A vibrating trough that conveys small brass parts needs its rear end closed. The trough is folded from 1.52 mm stainless sheet. Outside, its floor is 96 mm wide, its sides lean out to 124 mm at a height of 70 mm, and then they rise straight to 110 mm. It shakes by ±0.5 mm at up to 200 mm/s. An earth strap with an M6 ring lug has to be attached at this end, outside, where parts cannot reach it. A fixed housing wall stands 16.5 mm behind the end of the trough. One is needed for each machine, 40 a year.

The plate covers the trough's end instead of sitting inside it, so the weld runs round the outside and the parts meet no bead. Its outline follows the trough's outer section: 96 mm at the bottom, 124 mm from 70 mm up, and 110 mm high.

The same 1.52 mm stainless 304 as the trough welds to it without a step in thickness. The plate weighs about 0.15 kg. Its acceleration is 0.2²/0.0005 = 80 m/s², so the weld carries about 12 N, spread over some 320 mm.

A 6 mm hole on the centreline, 52 mm above the bottom, takes an M6 stud for the earth strap. It cannot be a pressed-in one: those of plain steel are made for softer sheet than stainless 304, and the hardened kind needs 1.6 mm of sheet for M6, 0.08 mm more than there is. So the stud is of stainless steel, TIG-welded into the hole from the inside and ground flush before the plate goes onto the trough. The stud is 12 mm long and ends 4.5 mm short of the housing wall. The plate is flat, laser-cut and left uncoated, which also gives the earth lug bare metal.

The model, in CadQuery:

```python
"""Trough end, where it stands in the machine: X runs back along the trough, which ends at 866, Y runs from the trough's middle, and Z runs up, with the underside of the trough's floor at 1268."""

import cadquery as cq

LIGHT = 1.52

TROUGH_X, TROUGH_TOP, TROUGH_BOTTOM, TROUGH_HALF = (252, 866), 1378, 1268, (48, 62)
TROUGH_SHOULDER = TROUGH_TOP - 40
TROUGH_EARTH = (0, 1320)


def trough_line(inset):
    low, high = TROUGH_HALF[0] - inset, TROUGH_HALF[1] - inset
    half = [(low, TROUGH_BOTTOM + inset), (high, TROUGH_SHOULDER), (high, TROUGH_TOP)]
    return [(-y, z) for y, z in half[::-1]] + half


end = (
    cq.Workplane("YZ", origin=(TROUGH_X[1], 0, 0))
    .polyline(trough_line(0))
    .close()
    .moveTo(*TROUGH_EARTH)
    .circle(6 / 2)
    .extrude(LIGHT)
)

result = end
```
